Design the cover for an open gap between two parts of a robot joint that turn against each other. The gap holds a ring of screws, and splashes and grinding dust must stay out of it.

Measure from the flange's outer face. The flange is Ø116 up to 5 mm, then has a seat of Ø113.2 from 5 to 7. The gap follows, as far as the housing's mouth at 18.5. The housing is Ø120, with a step turned down to Ø112.8 from its mouth to 19.9. Screw washers in the gap reach out to Ø108. The cover stays with the flange while the housing turns up to 270° each way at 180°/s, and it must not drag. Nothing may stand out beyond the housing. Fitters move it aside by hand to reach the screws. There may be some oil about. Quantity: 3,000 a year.

An elastic band can grip the seat without fasteners and be rolled back over the Ø116 rim by hand. Nitrile rubber stands oil, and compression moulding suits a plain ring with a thick and a thin end.

The gripping end is 2 mm long, to match the seat, and Ø110.8 inside when free. On the Ø113.2 seat it is stretched by 2.1%. From there the bore widens to Ø113, which clears the washers by 2.5 mm a side.

The other end is a lip that reaches 0.6 mm over the housing's step when free. Only the gripping end is stretched, by 1.2 mm a side, which tilts the band, brings the lip in by about 0.5 mm a side and pushes its end about 0.3 mm further into the step. Moulded rubber of this size also varies by some 0.3 mm a side. A straight Ø113 bore with a lip of 1.2 mm would start only 0.1 mm clear of the step's diameter and 0.2 mm short of its end, and would drag. So the bore widens evenly from Ø113 behind the gripping end to Ø114.8 at the lip. Once fitted, the lip runs about 0.5 mm clear of both the step's diameter and its end, and its tilted end reaches over the housing by about 0.7 mm at the inner edge and 0.9 mm at the outer. A band moulded 0.3 mm small a side also tilts a little further, but still clears the step's diameter by about 0.1 mm. It makes a splash guard, not a seal: fine dust can drift through the gap, so a cloth sleeve must cover the joint where there is grinding. Its designer is asked for two cloth tubes of at least Ø121 inside, one on each side of the joint, which turn one inside the other and lap by 12 mm. The lip's outer corner is chamfered by 0.4.

When free, the outside widens evenly from Ø116.4 at the gripping end to Ø119 at the lip, which leaves 2.1 mm of rubber over the gap. Stretch and tilt bring the outer edge of the gripping end to about Ø119.3 once fitted, inside the housing's Ø120. From Ø117.2 when free it would come to about Ø120, level with the housing, with nothing left for tolerance.

CAD program (CadQuery, mm):

```python
"""Large seam band, as moulded. The flange's outer face lies at z = -78, and z runs toward the housing."""

import cadquery as cq

BAND_STRETCH = 0.021
BAND_LIP = 0.6
BAND_FLARE, BAND_SLIM = 0.9, 0.4  # on the radius: wider at the lip and slimmer at the gripping end, as the stretched band tilts


class LARGE:
    """Joints 1 to 3. Radii, unless a name says otherwise."""
    face, flange_t, mouth = -78, 7, -59.5
    band_r, band_t, band_lap = 56.6, 2, 2


s = LARGE

low, high, bead = s.face + s.flange_t - s.band_lap, s.mouth + BAND_LIP, s.band_r * (1 - BAND_STRETCH)
foot = cq.Vector(s.band_r + s.band_t - BAND_SLIM, low)
lip = cq.Vector(s.band_r + s.band_t + BAND_FLARE, high)
below_lip = lip + (foot - lip).normalized() * 0.4  # the lip's outer corner is broken by 0.4 along each side

band = (
    cq.Workplane("XZ")
    .moveTo(bead, low)
    .lineTo(foot.x, foot.y)
    .lineTo(below_lip.x, below_lip.y)
    .lineTo(lip.x - 0.4, high)
    .lineTo(s.band_r - 0.1 + BAND_FLARE, high)
    .lineTo(s.band_r - 0.1, low + 2 * s.band_lap)
    .lineTo(bead, low + s.band_lap)
    .close()
    .revolve(360, (0, 0), (0, 1))
)

result = band
```
